Four of these carry the dishes on a restaurant robot, 10 kg on each, so we need 240 a year. From the tray's centre, x across and y aft, it stands on four 12 mm posts at x ±190, y −49 and 39. The posts are 14 mm high, on brackets that reach in from the uprights at both sides. An M5 fixing goes down through each post, and nothing may stand up through the carrying surface.

The uprights are 440 mm apart, and dishes need at least 350 x 280 mm. Each corner gets a quarter ring of 2 mm aluminium, 55 mm in outside radius, which stands above the surface and closes the corner below. A self-adhesive light strip 8 mm high runs along the front edge. A loose rubber mat, cut to suit, lies on top. Staff handle the edges all day, and spills are wiped off. Keep it light: the trays sit high.

The front needs an upright face for the light strip, and the tray needs stiffness at little weight. Both come from bending the four edges down. I use 2 mm 5052, laser-cut and bent, 412 x 330 mm, which leaves 14 mm to each upright.

The lips are 16 mm deep overall, so they end level with the foot of the 14 mm posts. Over the 380 mm between posts, 98 N would make a flat sheet sag about 4.5 mm. As one beam with its front and rear lips it sags about 0.2 mm, at 15 MPa; I estimate another millimetre for the sheet between the lips.

The lips stop short of the corners, where the top is cut to a 53 mm radius so that the rings fit round it and can be welded on. Slots 2 mm wide relieve the ends of the bends. Four 5 mm holes take self-clinching studs, which sit flush on top. Straight edges are broken 0.3 mm for the hands, and the tray is powder-coated.

CAD program (CadQuery, mm):

```python
"""Tray."""

import math
import cadquery as cq

SIDES = (-1, 1)  # left and right, seen from the front
GAUGE = 2
EDGE_BREAK = 0.3  # on straight cut edges, which a hand meets


def grid(x, y):
    """The four corners of a pattern, from its half sizes."""
    return [(i * x, j * y) for j in (-1, 1) for i in (-1, 1)]


TRAY_W, TRAY_D, TRAY_R, TRAY_LIP, TRAY_Y = 412, 330, 55, 16, -15
CORNER_X, CORNER_Y = TRAY_W / 2 - TRAY_R, TRAY_D / 2 - TRAY_R
BRACKET_Y = -20
BRACKET_BOLT_Y = 44
TRAY_BOLT_X = 190
TRAY_BOLTS = [(s * TRAY_BOLT_X, BRACKET_Y + e * BRACKET_BOLT_Y) for s in SIDES for e in SIDES]
BEND_R = 2 * GAUGE  # outside radius
RELIEF = 14  # length of the bend relief slots


def lip(plane, edge, half_length):
    """A bend and its lip, with the lower edges broken, drawn in section and extruded both ways."""
    hinge = edge - BEND_R
    inner_r = BEND_R - GAUGE
    c = math.sqrt(0.5)
    return (
        cq.Workplane(plane)
        .moveTo(hinge, 0)
        .threePointArc((hinge + BEND_R * c, -BEND_R + BEND_R * c), (edge, -BEND_R))
        .lineTo(edge, -TRAY_LIP + EDGE_BREAK)
        .lineTo(edge - EDGE_BREAK, -TRAY_LIP)
        .lineTo(edge - GAUGE + EDGE_BREAK, -TRAY_LIP)
        .lineTo(edge - GAUGE, -TRAY_LIP + EDGE_BREAK)
        .lineTo(edge - GAUGE, -BEND_R)
        .threePointArc((hinge + inner_r * c, -BEND_R + inner_r * c), (hinge, -GAUGE))
        .close()
        .extrude(half_length, both=True)
    )


x, y, u, v = TRAY_W / 2, TRAY_D / 2, CORNER_X - GAUGE, CORNER_Y - GAUGE

# flat top, cut back to the bend lines between its round corners
tray = (
    cq.Workplane("XY")
    .rect(TRAY_W - 2 * GAUGE, TRAY_D - 2 * GAUGE)
    .extrude(-GAUGE)
    .edges("|Z")
    .fillet(TRAY_R - GAUGE)
)
tray = tray.cut(
    cq.Workplane("XY").pushPoints([(0, -y), (0, y)]).rect(2 * CORNER_X, 2 * BEND_R).extrude(-GAUGE)
).cut(
    cq.Workplane("XY").pushPoints([(-x, 0), (x, 0)]).rect(2 * BEND_R, 2 * CORNER_Y).extrude(-GAUGE)
)

# lips
for side in (lip("YZ", y, u), lip("XZ", x, v)):
    tray = tray.union(side).union(side.rotate((0, 0, 0), (0, 0, 1), 180))

# bend reliefs
tray = tray.cut(
    cq.Workplane("XY").pushPoints(grid(CORNER_X - GAUGE / 2, y)).slot2D(RELIEF, GAUGE, 90).extrude(-GAUGE)
).cut(
    cq.Workplane("XY").pushPoints(grid(x, CORNER_Y - GAUGE / 2)).slot2D(RELIEF, GAUGE).extrude(-GAUGE)
)

# broken edges at the ends of the lips; each chamfer runs out just short of a bend
tray = tray.cut(
    cq.Workplane("XY", origin=(0, 0, -TRAY_LIP))
    .pushPoints(grid(u, y) + grid(u, y - GAUGE) + grid(x, v) + grid(x - GAUGE, v))
    .polygon(4, 2 * EDGE_BREAK)
    .extrude(TRAY_LIP - BEND_R - EDGE_BREAK)
)

# broken edges along the straight sides of the reliefs
start = RELIEF / 2 - GAUGE / 2  # from the outer face in to the round end of a relief
for inset, reach in ((GAUGE, BEND_R), (0, GAUGE)):
    length = start - reach - 2 * EDGE_BREAK
    along_y = (
        cq.Workplane("XZ", origin=(0, y - reach - EDGE_BREAK, 0))
        .pushPoints([(s * (CORNER_X - inset), z) for s in SIDES for z in (0, -GAUGE)])
        .polygon(4, 2 * EDGE_BREAK)
        .extrude(length)
    )
    along_x = (
        cq.Workplane("YZ", origin=(x - start + EDGE_BREAK, 0, 0))
        .pushPoints([(s * (CORNER_Y - inset), z) for s in SIDES for z in (0, -GAUGE)])
        .polygon(4, 2 * EDGE_BREAK)
        .extrude(length)
    )
    for tool in (along_y, along_x):
        tray = tray.cut(tool).cut(tool.rotate((0, 0, 0), (0, 0, 1), 180))

# for the self-clinching studs
tray = tray.cut(
    cq.Workplane("XY").pushPoints([(a, b - TRAY_Y) for a, b in TRAY_BOLTS]).circle(5 / 2).extrude(-GAUGE)
)

result = tray
```
